We need the body that joins a surgical robot's forearm to its tilting hub. The datum is where the forearm axis z crosses the tilt axis y. The forearm's end face, 85 × 95 mm, is at z −64, with M4 threads at (±34, ±17.5) and 4 mm dowels at (35, 28) and (−35, −28). The hub, 43 mm wide and 40 mm in radius, tilts from −122° to 133° on two 25 × 37 × 7 bearings at y ±25 to ±32, which springs load with up to 250 N and which must be free to slide. Its tool flange is 40 mm across, with its face 70 mm out. Two 38 mm motors hang behind this body inside the forearm, on M3 screws at (±11, ±12), each centred by an 18 mm pilot round its pinion's shaft. Their 15-tooth pinions, at y ±32.5, drive 60-tooth bevel wheels of module 1 outside the bearings. A retainer behind each spring takes three M3 screws on a 45 mm circle, and a cover over each wheel takes two on 74.5 mm. The arm's earth wire ends on an M4 screw in this body's back, at (−23, 0). Each pinion is greased through a hole in its cheek, which an M4 screw closes. Peak tilt torque is 25 N m. Fifty a year.

Both bearings must share one axis and both gear pairs must sit right to it, so I mill the fork in one piece from 6061-T6. Separate cheeks would add two joints to that chain, and at 50 a year a block costs less than a casting with its pattern.

The gap is 44 mm, 0.5 mm more than the hub on each side. The cheeks are 23.5 mm thick, enough to hold each bearing and, outside it, a 66 mm gear room round the 60 mm wheel. The bearing seats are bored to 37.01 mm so that the outer rings can slide under their springs. An 18 mm bore lets each pinion through.

The back is 8 mm thick and takes both the forearm's screws and the motors'. At 133° the flange's rim swings down to about z −62, into that back, so a notch of 34 mm diameter, centred at x 47, is cut there. It leaves 0.5 mm all round the rim, and 0.8 mm of wall to the counterbores of the two forearm screws beside it. A notch of 32 mm about x 46 would be too narrow: where it runs out at the back's edge, x 41.5, it would be 30.7 mm wide and the rim there is 31.0 mm, so they would touch by 0.1 mm on each side. The back's outline follows the forearm. Tumbling breaks the edges, with the seats plugged.

CAD program (build123d, mm):

```python
"""Wrist fork."""

import math
from functools import cache
from build123d import *

CUT = Mode.SUBTRACT
SIDES = (-1, 1)
FLIP = Rot(180, 0, 0)
TO_Y = Rot(-90, 0, 0)
FROM_Y = Rot(90, 0, 0)
PITCH = {2: 0.4, 2.5: 0.45, 3: 0.5, 4: 0.7, 5: 0.8, 6: 1, 8: 1.25, 10: 1.5, 12: 1.75, 16: 2}
CLEAR = {2: 2.4, 2.5: 2.9, 3: 3.4, 4: 4.5, 5: 5.5, 6: 6.6, 8: 9, 10: 11, 12: 13.5, 16: 17.5}
LEAD_IN = 0.5
SNUG = 0.02  # play of a dowel in the piece that lifts off it
DOWEL = 4


def sin(degrees):
    return math.sin(math.radians(degrees))


def cos(degrees):
    return math.cos(math.radians(degrees))


def bolt_circle(across, count, z=0, start=0):
    return [Pos(across / 2 * cos(start + 360 * k / count), across / 2 * sin(start + 360 * k / count), z) for k in range(count)]


def corners(x, y, z=0):
    return [Pos(i * x, j * y, z) for i in SIDES for j in SIDES]


def outline(points):
    """A face within the points; a third number rounds that corner."""
    with BuildSketch(mode=Mode.PRIVATE) as sketch:
        with BuildLine():
            Polyline([p[:2] for p in points], close=True)
        make_face()
        for x, y, radius in [p for p in points if len(p) > 2]:
            fillet(sketch.vertices().sort_by_distance((x, y, 0))[0], radius)
    face = sketch.sketch.face()
    return face if face.normal_at().Z > 0 else -face


def rounded(face, radius):
    """The face with all its outer corners rounded."""
    return offset(offset(face, -radius, mode=Mode.PRIVATE), radius, mode=Mode.PRIVATE).face()


def prism(face, plane, start, end):
    """The face, drawn on the plane, from start to end along the plane's normal."""
    return Solid.extrude(plane.offset(start) * face, plane.z_dir * (end - start))


def spun(profile):
    """A solid of revolution about z through (diameter, z); a third number chamfers that corner."""
    flat, points = [Vector(p[0] / 2, 0, p[1]) for p in profile], []
    for k, (here, given) in enumerate(zip(flat, profile)):
        points += [here + (other - here).normalized() * given[2] for other in (flat[k - 1], flat[(k + 1) % len(flat)])] if len(given) > 2 else [here]
    return Solid.revolve(Face(Wire.make_polygon(points)), 360, Axis.Z)


def rod(d, start, end, at=Location()):
    return at * Solid.make_cylinder(d / 2, abs(end - start), Plane.XY.offset(min(start, end)))


def block(x, y, z):
    """A box between the two values of x, of y and of z."""
    return Solid.make_box(*(abs(b - a) for a, b in (x, y, z)), Plane((min(x), min(y), min(z))))


def drill(places, d, depth):
    """Holes that start at the places and run down their z."""
    add([rod(d, -depth, 0, at) for at in places], mode=CUT)


def tap(places, m, depth):
    """Blind threads, with the tap drill two pitches deeper."""
    core, floor = m - PITCH[m], -depth - 2 * PITCH[m]
    add([at * spun([(0, 0), (m, 0), (m, -depth), (core, -depth), (core, floor), (0, floor)]) for at in places], mode=CUT)


def oblong(x, y, radius=0):
    """A rectangle between the two values of x and of y."""
    return outline([(u, v, radius)[:3 if radius else 2] for u, v in ((x[0], y[0]), (x[1], y[0]), (x[1], y[1]), (x[0], y[1]))])


def disc(d, x=0, y=0):
    return Pos(x, y) * Face(Wire.make_circle(d / 2))


def pierced(face, *windows):
    return face.cut(*windows).faces()[0]


def one(*solids, less=()):
    """The solids joined, less the others."""
    whole = solids[0].fuse(*solids[1:]) if len(solids) > 1 else solids[0]
    for other in less:
        whole = Part(whole.solids()).cut(other)
    return Part(whole.solids())


FOREARM = 310
FOREARM_END = 246
WRIST_SCREWS, WRIST_DOWELS, WRIST_PIN = corners(34, 17.5, FOREARM_END), [Pos(side * 35, side * 28, FOREARM_END) for side in SIDES], 8  # the last: half a dowel's length


def octagon(a, b, corner):
    return outline([(i * (a - corner * swap), j * (b - corner * (1 - swap))) for i, j, swap in ((1, 1, 0), (1, 1, 1), (-1, 1, 1), (-1, 1, 0), (-1, -1, 0), (-1, -1, 1), (1, -1, 1), (1, -1, 0))])


WRIST_D, FORK_BACK, FORK_PLATE = 83, FOREARM_END - FOREARM, 8
FORK_GAP = 22
FORK_HALF = 45.5
PINION_Y = 32.5
MOTOR_Y = 20.5
GEAR_ROOM = 66
CHEEK_WAY = 35
CHEEK_BEARING = (25, 32)
FLANK_HALF, FLANK_DEEP, FLANGE_NOTCH = 26, 2.5, (47, 34)  # the pocket behind each cover; x and diameter of the notch that the flange swings into
MESH_SPRING = (30.5, 36.6, 0.7)
MESH_TRAVEL = 0.1
CHEEK_SEAT, RETAINER_SEAT = 37.01, CHEEK_BEARING[1] + MESH_SPRING[2] + MESH_TRAVEL
CHEEK_SHOULDER = CHEEK_BEARING[0] - 2 * MESH_TRAVEL
CHEEKS = {-1: FROM_Y, 1: TO_Y}  # z looks out of each cheek
FLANKS = {side: cheek * Rot(0, 0, 90 - 90 * side) for side, cheek in CHEEKS.items()}  # and y toward the forearm
RETAINER_SCREWS = [bolt_circle(45, 1, RETAINER_SEAT, turn)[0] for turn in (20, 160, 270)]
GREASE_PLUG = Pos(4, 48.5, FORK_HALF)
MOTOR_SCREWS = [Pos(side * 11, -8.5) for side in SIDES]
WRIST_EARTH = Pos(-23, 0, FORK_BACK) * FLIP


def wrist_motor_place(side):
    return Pos(0, side * MOTOR_Y, FORK_BACK) * Rot(0, 0, 90 - 90 * side)


def flank_pocket():
    return rounded(pierced(oblong((-FLANK_HALF, FLANK_HALF), (20, 80)), disc(WRIST_D + 1), GREASE_PLUG * Pos(0, 0, -FORK_HALF) * disc(11)), 5.5)


@cache
def make_wrist_fork():
    radius, front, low, high = WRIST_D / 2, FORK_BACK + FORK_PLATE, CHEEK_SHOULDER, RETAINER_SEAT
    with BuildPart() as fork:
        with BuildSketch(Plane.XZ):
            Circle(radius)
            Rectangle(WRIST_D, -FORK_BACK, align=(Align.CENTER, Align.MAX))
        extrude(amount=FORK_HALF, both=True)
        add(block((-50, 50), (-FORK_GAP, FORK_GAP), (front, 50)), mode=CUT)
        add(one(block((-60, 60), (-60, 60), (FORK_BACK, -34)), less=[prism(octagon(radius + 1, FORK_HALF + 1, 12), Plane.XY, -70, 0)]), mode=CUT)
        add(rod(FLANGE_NOTCH[1], FORK_BACK, front, Pos(FLANGE_NOTCH[0], 0)), mode=CUT)
        for side, flank in FLANKS.items():
            add(flank * spun([(0, 20), (CHEEK_WAY, 20), (CHEEK_WAY, low), (CHEEK_SEAT, low), (CHEEK_SEAT, high - LEAD_IN), (38, high), (GEAR_ROOM, high), (GEAR_ROOM, FORK_HALF - LEAD_IN), (GEAR_ROOM + 1, FORK_HALF),
                              (0, FORK_HALF)]), mode=CUT)
            add(flank * prism(flank_pocket(), Plane.XY, FORK_HALF - FLANK_DEEP, FORK_HALF), mode=CUT)
            add(rod(18, FORK_BACK, -20.5, Pos(0, side * PINION_Y)), mode=CUT)
            tap([flank * at for at in bolt_circle(74.5, 2, FORK_HALF)], 3, 6)
            tap([flank * at for at in RETAINER_SCREWS], 3, 7)
            drill([flank * GREASE_PLUG], 4, 9)
            drill([wrist_motor_place(side) * at * Pos(0, 0, FORK_PLATE) for at in MOTOR_SCREWS], CLEAR[3], FORK_PLATE)
        mouths = [Pos(0, 0, FORK_PLATE - FOREARM) * at for at in WRIST_SCREWS]
        drill(mouths, CLEAR[4], FORK_PLATE)
        drill(mouths, 8, 4)
        drill([Pos(0, 0, -FOREARM) * at * FLIP for at in WRIST_DOWELS], DOWEL + SNUG, WRIST_PIN + 1)
        drill([WRIST_EARTH], 4, FORK_PLATE)
    return fork.part


result = make_wrist_fork()
```
